This is the hub of a small kit quadcopter: it joins four arms and carries the flight board and battery tray. Heights are from the landing floor, plan positions from the craft's vertical axis, +y forward.

- Arms: on both diagonals, 7.6 wide x 4 mm high, underside at 8.5, heels 6.5 mm from the axis with a 2 mm wide gate mark. The buyer pushes them in by hand.
- Screws: 1.4 mm, from below, at (±9.5, ±9.5); heads 2.7 mm across seat on the arms.
- Board: underside at 14.1, locating holes of 1.75 mm at (13.4, 2.6) and (-13.4, -4.6).
- Tray: 1.6 mm bores on the same two centres, mouths at 16.3, ends at 19.
- Battery latch: its underside, at 18.9, must be stopped after dipping 2.25 mm at (0, 20.1).

A hard landing lifts one arm with 5 N, 54 mm out. We need 50,000 a year.

The landing load decides the shape. Each arm sits in a sleeve whose roof runs from 11 to 18.2 mm out, with floor at the heel and the mouth. Levering between heel and roof edge, 5 N becomes 5 x 47.7/11.7 = 20 N on the roof, so the sleeve walls run across the frame as two crossed spars, joined round a central vent.

I mould it in ABS. Roof and floor never overlap, so mould steel rises through the floor opening and no slide is needed; the screw head enters by the same opening. Walls are about 1.2 mm.

The sleeve is 4.15 mm high, 0.15 more than the arm, and has at least 0.08 mm of play on each side. A 0.5 mm niche in its end clears the gate mark. Four pads, 0.4 mm high, carry the board above the roofs. Two 1.6 mm dowels end at a height of 18 mm, 1.7 mm inside the tray's bores. A rib in the nose, topped at 16.65 mm, stops the latch.

The model, in CadQuery:

```python
"""Centre frame."""

import math
import cadquery as cq

ARM_ANGLES = (135, 45, -45, -135)
DRAFT = 1
LEAST_DRAFT = 0.7
ARM_W = 7.6
ARM_H = 4
ARM_Z = 8.5
ARM_TOP = ARM_Z + ARM_H
HEEL_R = 6.5
FRAME_W, FRAME_L, FRAME_WALL = 30.5, 35, 1.2
FLOOR_PLAY = 0.15  # under the arms, which slide in by hand and are drawn up against their roofs
FLOOR_Z = ARM_Z - FLOOR_PLAY
FRAME_Z = FLOOR_Z - FRAME_WALL
NOSE_W, NOSE_TO = 9.5, 22
SLEEVE_TO, SLEEVE_PLAY, ROOF_FROM, ROOF_TO, SHUT_OFF = 21, 0.08, 11, 18.2, 3
GATE_ROOM, GATE_ROOM_W = 0.5, 2.8  # a niche in the sleeve's end takes the gate mark on the arm's heel
ROOF_TOP = ARM_TOP + FRAME_WALL
STACK_PITCH = 19  # screws through arms, roofs, board and tray
STACK_R = STACK_PITCH / math.sqrt(2)
DOWELS = [(13.4, 2.6), (-13.4, -4.6)]  # out of line, so that board and tray go on one way only
DOWEL_D = 1.6
DOWEL_TOP = 18
DOWEL_FOOT_D = 2.6
VENT = 2 * (HEEL_R - GATE_ROOM - FRAME_WALL)
CRAFT_CLEAR = 1.6
FC_Z = ROOF_TOP + 0.4  # on four pads
TRAY_T = 1.1
TRAY_TOP = 20
POST_D = 3.4
LATCH_DIP = 2.25
LATCH_REST_Y = 20.1
LATCH_REST_L = 2.6


def polar(r, angle, across=0):
    """The point r along a line at that angle, and so far to its left."""
    c, s = math.cos(math.radians(angle)), math.sin(math.radians(angle))
    return r * c - across * s, r * s + across * c


def mirrored(half):
    """An outline that is symmetric about x, from its half on the +y side."""
    return [*half, *((x, -y) for x, y in reversed(half))][::-1]


def flared(outline, height, draft):
    """A solid that widens from a level outline to that height, with sharp corners."""
    far = outline.offset2D(abs(height) * math.tan(math.radians(draft)), "intersection")[0]
    return cq.Workplane(obj=cq.Solid.makeLoft([outline, far.translate(cq.Vector(0, 0, height))]))


STACK = [polar(STACK_R, a) for a in ARM_ANGLES]


def roof_steel():
    """The room of the mould's steel that rises through the floor of a sleeve along +x, to form its roof."""
    lean = math.tan(math.radians(SHUT_OFF))
    low, high = lean * (ARM_TOP - FRAME_Z), lean * (FC_Z - ARM_TOP)
    return (
        cq.Workplane("XZ")
        .polyline([(ROOF_FROM - low, FRAME_Z), (ROOF_TO + low, FRAME_Z), (ROOF_TO - high, FC_Z), (ROOF_FROM + high, FC_Z)])
        .close()
        .extrude(ARM_W / 2 + FRAME_WALL / 2, both=True)
    )


def sleeve_room():
    """For an arm's root along +x: open above at its heel and its mouth, open below under the roof.."""
    half, back, far = ARM_W / 2 + SLEEVE_PLAY, HEEL_R - SLEEVE_PLAY, SLEEVE_TO + 5
    top = cq.Workplane(origin=(far / 2, 0, ARM_TOP)).rect(far, 2 * half).val()
    under_roof = flared(top, FRAME_Z - ARM_TOP, LEAST_DRAFT).intersect(roof_steel())

    niche = [(back - GATE_ROOM, GATE_ROOM_W / 2), (back, GATE_ROOM_W / 2 + GATE_ROOM)]
    outline = mirrored([*niche, (back, half), (SLEEVE_TO - 1, half), (SLEEVE_TO + 0.2, half + 0.3), (far, half + 0.3)])
    floor = cq.Wire.makePolygon([cq.Vector(x, y, FLOOR_Z) for x, y in outline], close=True)
    room = flared(floor, FC_Z - FLOOR_Z, LEAST_DRAFT)
    for edge, end in ((ROOF_FROM, ROOF_FROM), (SLEEVE_TO, far)):  # ramps on to the floor at the heel and the mouth
        room = room.union(
            cq.Workplane("XZ")
            .polyline([(edge - 1, FLOOR_Z), (edge, FLOOR_Z - 0.3), (end + 0.1, FLOOR_Z - 0.3), (end + 0.1, FLOOR_Z)])
            .close()
            .extrude(half, both=True)
        )
    return room.cut(roof_steel()).union(under_roof)


plan = (
    cq.Sketch()
    .rect(FRAME_W, FRAME_L)
    .push([(0, NOSE_TO / 2)])
    .rect(NOSE_W, NOSE_TO)
    .reset()
    .clean()
    .vertices("<X or >X")
    .fillet(2.5)
    .reset()
    .vertices(">Y")
    .fillet(2)
    .reset()
)
frame = cq.Workplane(origin=(0, 0, FRAME_Z)).placeSketch(plan).extrude(ARM_TOP - FRAME_Z, taper=DRAFT)
inside = frame.faces("<Z").wires().val().offset2D(-FRAME_WALL - 0.05, "intersection")[0]
inside = inside.translate(cq.Vector(0, 0, FLOOR_Z - FRAME_Z))
frame = frame.cut(flared(inside, ARM_TOP - FLOOR_Z, DRAFT))

# the sleeves' walls run right across, as the craft's spars
spar_w = ARM_W + 2 * (SLEEVE_PLAY + FRAME_WALL) + 0.2
spars = cq.Sketch().rect(2 * SLEEVE_TO, spar_w, angle=45).rect(2 * SLEEVE_TO, spar_w, angle=135).clean()
frame = frame.union(
    cq.Workplane(origin=(0, 0, FRAME_Z)).placeSketch(spars).extrude(ROOF_TOP - FRAME_Z, taper=LEAST_DRAFT)
)
sleeve = sleeve_room()
for angle in ARM_ANGLES:
    frame = frame.cut(sleeve.rotate((0, 0, 0), (0, 0, 1), angle))

# a rib stops the cell's latch
frame = frame.union(
    cq.Workplane(origin=(0, LATCH_REST_Y, FLOOR_Z))
    .rect(FRAME_WALL, LATCH_REST_L)
    .extrude(TRAY_TOP - TRAY_T - LATCH_DIP - FLOOR_Z, taper=LEAST_DRAFT)
)
# pads under the board
frame = frame.union(
    cq.Workplane(origin=(0, 0, ROOF_TOP)).pushPoints(STACK).circle(POST_D / 2).extrude(FC_Z - ROOF_TOP)
)
frame = frame.cut(
    cq.Workplane(origin=(0, 0, ARM_TOP)).pushPoints(STACK).circle(CRAFT_CLEAR / 2).extrude(FC_Z - ARM_TOP)
)
for x, y in DOWELS:
    foot = cq.Solid.makeCone(DOWEL_FOOT_D / 2 + 0.07, DOWEL_FOOT_D / 2, ROOF_TOP - FLOOR_Z, cq.Vector(x, y, FLOOR_Z))
    pin = cq.Solid.makeCone(DOWEL_D / 2, DOWEL_D / 2 - 0.05, DOWEL_TOP - ROOF_TOP, cq.Vector(x, y, ROOF_TOP))
    frame = frame.union(cq.Workplane(obj=foot)).union(cq.Workplane(obj=pin))
frame = frame.edges(">Z").chamfer(0.3)
vent_r, vent_h = VENT / 2 - 0.1, ROOF_TOP - FRAME_Z
vent_top_r = vent_r + vent_h * math.tan(math.radians(LEAST_DRAFT))
vent = cq.Solid.makeCone(vent_r, vent_top_r, vent_h, cq.Vector(0, 0, FRAME_Z))
frame = frame.cut(cq.Workplane(obj=vent))

result = frame
```
